- One half of a robot's thigh shell. It ties the hip servo and the knee servo together; the other half has the same outline, set here.
- Datum: the hip axis on the thigh's middle plane. The knee axis is parallel, 51 mm below.
- Servos: 20 wide, nose radius 10, tail 30 from the axis, 14.5 deep from the middle plane. The hip servo's tail points down and 22.5° forward; the knee servo's points forward and 22.5° up.
- M2 threads in each servo's face, from its axis along the tail: (26, ±6) and (10.5, ±7.5).
- A 20 mm disc turns on each axis outside the case. Brackets swing past, their inner faces 19.5 from the middle plane. Their bases, 21 wide, swing 18.5 from the axes: the hip's from 45° behind straight up to 90° in front of it, the knee's from straight down to 132° back.
- Other half: a tongue 1.6 high, 1 to 2 mm under the outside, and a 4.6 mm screw boss midway between the servos, 26 from the knee axis along the knee servo.
- The hip servo's side socket, 8 x 4.6, must be reached from outside. Its middle lies on the back of the case, 4 from the hip axis toward the tail and 6.5 off the middle plane, on this half's side.
- A lead to the shin, three wires of 1 mm, is pressed in from behind. It enters at that socket, runs down the hip servo's back and comes out above and behind the knee axis.
- Stall torque: 1.67 N m per servo.
- 24,000 a year.

The servos become part of the structure: four screws a side hold each to the shell. At stall the worst screw takes about 1,670 x 10.8 / 849 = 21 N, where 849 mm² is the sum of the squared distances of all eight from their middle. On 2 mm of wall that is 5 MPa, so ABS will do.

The wall lies on the servo's face and ends at 16.5 mm. The 1.6 mm screw heads then pass the brackets with 1.4 mm to spare. Holes of 20.5 mm clear the turning discs. Ribs hold each servo on all four sides, so the screws need not locate it.

Between the cases there are 7.1 mm. The well for the cross screw has a thin wall, which keeps it to 6.7 at the middle plane and 7.0 at its root. The rim has a rebate for the other half's tongue, a deep notch that lets the plug into the hip servo's socket, and smaller openings for leads. The half is injection moulded without slides.

The model, in FreeCAD:

```python
"""Thigh right."""

import math
import FreeCAD as App
import Part
from FreeCAD import Vector

WALL, DRAFT, CORE_DRAFT = 2, 1, 0.6
RIB, PLAY, SEAT = 1.2, 0.1, 0.1
M2_CLOSE = 2.2
FLOOR = 1.6  # under a screw head in a well
SKIRT = 1  # a well's rim that centres the boss of the other half
LIP, LIP_FROM = 1.6, 1.02  # a tongue on one shell's rim, in a rebate of the other: its height, and how far its outer face lies under the outside
TAPPING = {2.2: dict(head=4.6, clear=2.4, boss=4.6)}
SERVO_R, SERVO_TAIL, SERVO_HALF = 10, 30, 14.5
HORN_D = 20
SOCKET_AT = 4
SOCKET_Z = -6.5
SOCKET_W = 8
SOCKET_H = 4.6
FACE_HOLES = ((26, 6), (26, -6))
NOSE_HOLES = ((10.5, 7.5), (10.5, -7.5))
HOUSING = SERVO_HALF + WALL
HORN_PASS = HORN_D + 0.5
CHEEK_OUT = 25
THIGH = 51
THIGH_TILT, THIGH_FRONT, THIGH_UNDER, KNEE_R = 22.5, 12.5, 12.6, 15
LEAD_NOTCH, LEAD_SLIT = 3, 0.8  # half heights of a notch for leads, and of the slit through which the shin's lead is pressed into the thigh


def outline(circles, inset=0, z=0):
    """The band drawn anticlockwise round a row of circles, moved in by inset."""
    rims = [(Vector(x, y, z), r - inset) for x, y, r in circles]
    normals = []
    for (a, ra), (b, rb) in zip(rims, rims[1:] + rims[:1]):
        normals.append(math.atan2(b.y - a.y, b.x - a.x) - math.acos((ra - rb) / (b - a).Length))
    edges = []
    for k, (centre, r) in enumerate(rims):
        start, end = normals[k - 1], normals[k]
        sweep = (end - start) % math.tau if circles[k][2] > 0 else -((start - end) % math.tau)
        arc = [centre + Vector(math.cos(t), math.sin(t), 0) * r for t in (start, start + sweep / 2, end)]
        onward, r_onward = rims[(k + 1) % len(rims)]
        line_end = onward + Vector(math.cos(end), math.sin(end), 0) * r_onward
        edges += [Part.Arc(*arc).toShape(), Part.LineSegment(arc[2], line_end).toShape()]
    return Part.Wire(edges)


def slab(circles, z0, z1, inset=0, draft=DRAFT, edge=0.4):
    """A drafted block, widest at z0, with its edge at z1 rounded."""
    lean = abs(z1 - z0) * math.tan(math.radians(draft))
    block = Part.makeLoft([outline(circles, inset, z0), outline(circles, inset + lean, z1)], True, True)
    return block.makeFillet(edge, [e for e in block.Edges if abs(e.CenterOfMass.z - z1) < 0.01])


def post(at, root, tip, d, draft=CORE_DRAFT):
    """A round post or core pin, d across at its tip."""
    foot, way, height = Vector(at[0], at[1], root), Vector(0, 0, tip - root), abs(tip - root)
    if not draft:
        return Part.makeCylinder(d / 2, height, foot, way)
    return Part.makeCone(d / 2 + height * math.tan(math.radians(draft)), d / 2, height, foot, way)


def rib(servo, a, b, root, tip, t=RIB, draft=CORE_DRAFT):
    """A drafted wall from a to b in a servo's frame, t thick at its tip."""
    length = math.hypot(b[0] - a[0], b[1] - a[1])
    angle = math.degrees(math.atan2(b[1] - a[1], b[0] - a[0]))
    lean = abs(tip - root) * math.tan(math.radians(draft))
    (z0, more0), (z1, more1) = sorted([(root, lean), (tip, 0)])
    wall = Part.makeWedge(-more0, z0, -t / 2 - more0, -t / 2 - more1, -more1,
                          length + more0, z1, t / 2 + more0, t / 2 + more1, length + more1)
    upright = App.Rotation(Vector(0, 0, 1), angle) * App.Rotation(Vector(1, 0, 0), 90)
    wall.Placement = servo * App.Placement(Vector(a[0], a[1], 0), upright)
    return wall


def well(at, mouth, joint, d=2.2, skirt=SKIRT, floor=FLOOR, wall=RIB, play=PLAY):
    """A screw well from its mouth down to the joint: the tube, and what is cored out of it."""
    size, way = TAPPING[d], math.copysign(1, joint - mouth)
    cores = [
        post(at, mouth - way, joint - way * floor, size["head"]),
        post(at, joint - way * (floor + 1), joint + way * 0.5, size["clear"], 0),
        post(at, joint + way * (skirt + 1), joint, size["boss"] + 2 * play),
    ]
    return post(at, mouth, joint + way * skirt, size["head"] + 2 * wall), cores


def within(solids, body):
    return [piece for solid in solids for piece in solid.common(body).Solids]


def band(rim, inset, z0, z1):
    """What lies inside rim(inset, z) between two heights; it narrows toward z1."""
    lean = abs(z1 - z0) * math.tan(math.radians(CORE_DRAFT))
    return Part.makeLoft([rim(inset, z0), rim(inset + lean, z1)], True, True)


def rebate(rim):
    """The room of the tongue on the other shell."""
    return band(rim, LIP_FROM - PLAY, -1, LIP + 2 * PLAY)


def cradle(servo, tip=9):
    """Four ribs that locate a servo by its sides."""
    side = SERVO_R + SEAT
    return [rib(servo, (x, s * side), (x, s * (side + 6)), CHEEK_OUT, tip) for x in (10, 25) for s in (1, -1)]


def lead_notch(servo, side):
    """The opening in the rim at a servo's side socket; it passes the plug."""
    high = SOCKET_H / 2 - SOCKET_Z + 3 * PLAY
    return rib(servo, (SOCKET_AT, side * (SERVO_R + 0.2)), (SOCKET_AT, side * (SERVO_R + 8)), -LIP - 1, high, SOCKET_W + 4 * PLAY, 2)


def horn_pass(at=(0, 0)):
    return post(at, SERVO_HALF - 1, HOUSING + 1, HORN_PASS, 0)


HIP_SERVO = App.Placement(Vector(0, 0, 0), App.Rotation(Vector(0, 0, 1), -90 - THIGH_TILT))
KNEE_SERVO = App.Placement(Vector(0, -THIGH, 0), App.Rotation(Vector(0, 0, 1), 180 - THIGH_TILT))


def spot(place, x, y):
    p = place.multVec(Vector(x, y, 0))
    return p.x, p.y


KNEECAP = SERVO_TAIL + WALL + 0.6
THIGH_PLAN = [
    (*spot(HIP_SERVO, 0, 14 - THIGH_FRONT), 14),
    (*spot(KNEE_SERVO, KNEECAP - 3.5, THIGH_UNDER - 3.5), 3.5),
    (*spot(KNEE_SERVO, 9.3, THIGH_UNDER + 2), -2),
    (0, -THIGH, KNEE_R),
    (*spot(HIP_SERVO, 25.5, 20.3), -6),
]
THIGH_SCREWS = [spot(servo, *at) for servo in (HIP_SERVO, KNEE_SERVO) for at in FACE_HOLES + NOSE_HOLES]
THIGH_GAP = THIGH * math.cos(math.radians(THIGH_TILT)) - SERVO_TAIL - SERVO_R  # between the hip servo's tail and the knee servo's side
THIGH_TIE = (26, -SERVO_R - THIGH_GAP / 2)  # the screw that joins the halves, in the knee servo's frame


def thigh_body(inset):
    return slab(THIGH_PLAN, 0, HOUSING - inset, inset, edge=max(2 - inset, 0.4))


def thigh_rim(inset, z):
    return outline(THIGH_PLAN, inset, z)


def thigh_openings():
    slit = rib(HIP_SERVO, (SOCKET_AT, SERVO_R + 4.5), (SERVO_TAIL + 2, SERVO_R + 4.5), -LIP - 1, LEAD_SLIT, 8.5, 3)
    return [lead_notch(HIP_SERVO, 1), slit, rib(KNEE_SERVO, (-3, -KNEE_R), (8, -KNEE_R), -LIP - 1, LEAD_NOTCH, 8.5, 3)]


def thigh_ribs(tip=9):
    """Each servo lies between ribs on all four sides; two of them bridge the gap between the servos."""
    near, far, nose, tail = -SERVO_R - SEAT, SEAT - SERVO_R - THIGH_GAP, -SERVO_R - 2 * SEAT, SERVO_TAIL + SEAT
    knee = [((x, near), (x, far)) for x in (12.5, THIGH_TIE[0])] + [((tail, y), (tail + 3, y)) for y in (6, -6)] + [((nose, 0), (nose - 6, 0))]
    ribs = [rib(KNEE_SERVO, a, b, CHEEK_OUT, tip) for a, b in knee] + [rib(HIP_SERVO, (nose, 0), (nose - 6, 0), CHEEK_OUT, tip)]
    return [*cradle(HIP_SERVO), *cradle(KNEE_SERVO)[0::2], *ribs, rib(KNEE_SERVO, THIGH_TIE, (KNEECAP, THIGH_TIE[1]), CHEEK_OUT, LIP + 1, 3)]


def thigh_half(screw):
    """The right half has the rebate and the notch for the plug."""
    tube, cores = screw
    half = thigh_body(0).cut([thigh_body(WALL), rebate(thigh_rim)])
    half = half.multiFuse(within(thigh_ribs(), thigh_body(WALL / 2))).removeSplitter()
    half = half.fuse(tube).removeSplitter()
    holes = [post(at, SERVO_HALF - 1, HOUSING + 1, M2_CLOSE, 0) for at in THIGH_SCREWS]
    return half.cut([*thigh_openings(), horn_pass(), horn_pass((0, -THIGH)), *cores, *holes]).removeSplitter()


part = thigh_half(well(spot(KNEE_SERVO, *THIGH_TIE), SERVO_HALF + 1, 0, wall=1.05))

result = part.mirror(Vector(0, 0, 0), Vector(0, 0, 1))
Part.show(result)
```
